A lift-off lid protects six small pumps in an incubator. It comes off upward by hand while the hoses stay in place. Datum: centre of a 226 x 80 outline in the seam plane, Z up, mm.

- It rests on the housing at Z 0, over a step 2 high: X ±110.3, Y -35.8 to 37.3.
- Pumps fill X ±109.5 up to Z 32.9. Their topmost parts are loose pins, which may rise 3 at most.
- Hoses leave forward at X ±19.5, ±54.5, ±93.5, as pairs 6.4 wide at Z 22. Clip tails below them are 7.2 wide, Z -6 to -1.
- The housing's front, at Y -35.8, is to be covered down to Z -11. Clips stand before it from Y -40.4.
- Magnets, 4 x 2, lie in the deck at (±74, -31.5) and (±74, 33), tops at Z 2. Four pairs pull 14 N.
- Ethanol wipes. 100 a year.

Because the hoses stay put, each passage is a slot open at the bottom. At 8 wide it clears the clip tails by 0.4 a side and the hoses by 0.8. Its mouth is flared so that the cover finds its way down.

The front has 4.6 mm between housing and clips. A 4 mm apron fits there, with 0.2 behind and 0.4 before it, and a 1.5 lead-in on its lower edge. The other walls and the roof are 2.5. The roof's inside lies at Z 34.5, 1.6 above the pins, so they cannot work out.

Four round bosses on the front and rear walls hold magnets over those in the deck. The cover weighs 3.3 N against their 14 N, so it stays on when bumped and still lifts by hand. At 100 a year a mould does not pay; it is pocketed from a 6061 billet in three set-ups and anodised.

The model, in CadQuery:

```python
"""Cover. Origin: the middle of the plane of the seam."""

import math

import cadquery as cq

SIDES = (-1, 1)
BLOCK_L, BLOCK_FRONT, BLOCK_REAR, BLOCK_TOP, BLOCK_R = 226, 142, 222, 95, 3
OVERHANG_Z = 47
SEAM_Z = 58
DECK_Z = 60
POCKET_R = 6.5
COVER_WALL = 2.5
APRON_T = 4
COVER_EDGE = 0.8
COVER_LEAD = 1.5
COVER_Y = (BLOCK_FRONT + BLOCK_REAR) / 2
PAIR_PITCH, PAIR_GAP = 74, 39
PUMP_X = [k * PAIR_PITCH + s * PAIR_GAP / 2 for k in (-1, 0, 1) for s in SIDES]
SLOT_W, SLOT_TOP = 8, 90
MAGNET_D, MAGNET_H, MAGNET_BOSS_R, GLUE_GAP = 4, 2, 5, 0.05  # four pairs pull 14 N, the cover weighs 3.3 N
MAGNET_AT = [(s * PAIR_PITCH, y) for y in (150.5, 215) for s in SIDES]


def room_outline(length, width):
    """Pocket with rounded corners; the magnet bosses flare into its long walls."""
    x1, y1 = length / 2, width / 2
    to_wall = MAGNET_AT[0][1] - BLOCK_FRONT - APRON_T
    reach, rise = MAGNET_BOSS_R + POCKET_R, POCKET_R - to_wall
    run = math.sqrt(reach**2 - rise**2)
    tx, ty = run * MAGNET_BOSS_R / reach, rise * MAGNET_BOSS_R / reach
    boss_y = ty + to_wall - y1

    outline = cq.Workplane("XY", origin=(0, (APRON_T - COVER_WALL) / 2, 0)).moveTo(POCKET_R - x1, -y1)
    for k in (1, -1):  # front wall, then rear wall
        for x in (-PAIR_PITCH, PAIR_PITCH):
            outline = (
                outline.lineTo(k * (x - run), -k * y1)
                .tangentArcPoint((k * (x - tx), k * boss_y), relative=False)
                .tangentArcPoint((k * (x + tx), k * boss_y), relative=False)
                .tangentArcPoint((k * (x + run), -k * y1), relative=False)
            )
        outline = (
            outline.lineTo(k * (x1 - POCKET_R), -k * y1)
            .tangentArcPoint((k * x1, -k * (y1 - POCKET_R)), relative=False)
            .lineTo(k * x1, k * (y1 - POCKET_R))
            .tangentArcPoint((k * (x1 - POCKET_R), k * y1), relative=False)
        )
    return outline.close()


deep, high, apron = BLOCK_REAR - BLOCK_FRONT, BLOCK_TOP - SEAM_Z, SEAM_Z - OVERHANG_Z
room_l, room_w = BLOCK_L - 2 * COVER_WALL, deep - APRON_T - COVER_WALL
magnet_z = DECK_Z - SEAM_Z + GLUE_GAP

cover = (
    cq.Workplane("XY", origin=(0, 0, -apron))
    .rect(BLOCK_L, deep)
    .extrude(apron + high)
    .edges("|Z")
    .fillet(BLOCK_R)
    .faces(">Z")
    .edges()
    .chamfer(COVER_EDGE)
)
below = cq.Workplane("XY", origin=(0, APRON_T, -apron)).rect(BLOCK_L, deep).extrude(apron)
cover = cover.cut(below).faces("<Z").edges(">Y").chamfer(COVER_LEAD)

# rebate over the housing's step
rebate = (
    cq.Workplane("XY", origin=(0, (APRON_T - COVER_WALL) / 2, 0))
    .rect(room_l, room_w)
    .extrude(magnet_z)
    .edges("|Z")
    .fillet(POCKET_R)
)
room = room_outline(room_l, room_w).extrude(high - COVER_WALL)
magnets = (
    cq.Workplane("XY", origin=(0, -COVER_Y, magnet_z))
    .pushPoints(MAGNET_AT)
    .circle(MAGNET_D / 2 + GLUE_GAP)
    .extrude(MAGNET_H + GLUE_GAP)
)
cover = cover.cut(rebate).cut(room).cut(magnets)

# the slots run on behind the clips, so the cover lifts past the hoses
front = cq.Workplane("XZ", origin=(0, -deep / 2, 0)).pushPoints([(x, -apron) for x in PUMP_X])
slot_l = 2 * (SLOT_TOP - SLOT_W / 2 - SEAM_Z + apron) + SLOT_W
slots = front.slot2D(slot_l, SLOT_W, 90).extrude(-APRON_T)
leads = (
    cq.Workplane("XZ", origin=(0, -deep / 2, 0))
    .pushPoints([(x, -apron) for x in PUMP_X])
    .polygon(4, SLOT_W + 2 * COVER_LEAD)
    .extrude(-APRON_T)
)
cover = cover.cut(slots).cut(leads)

result = cover
```
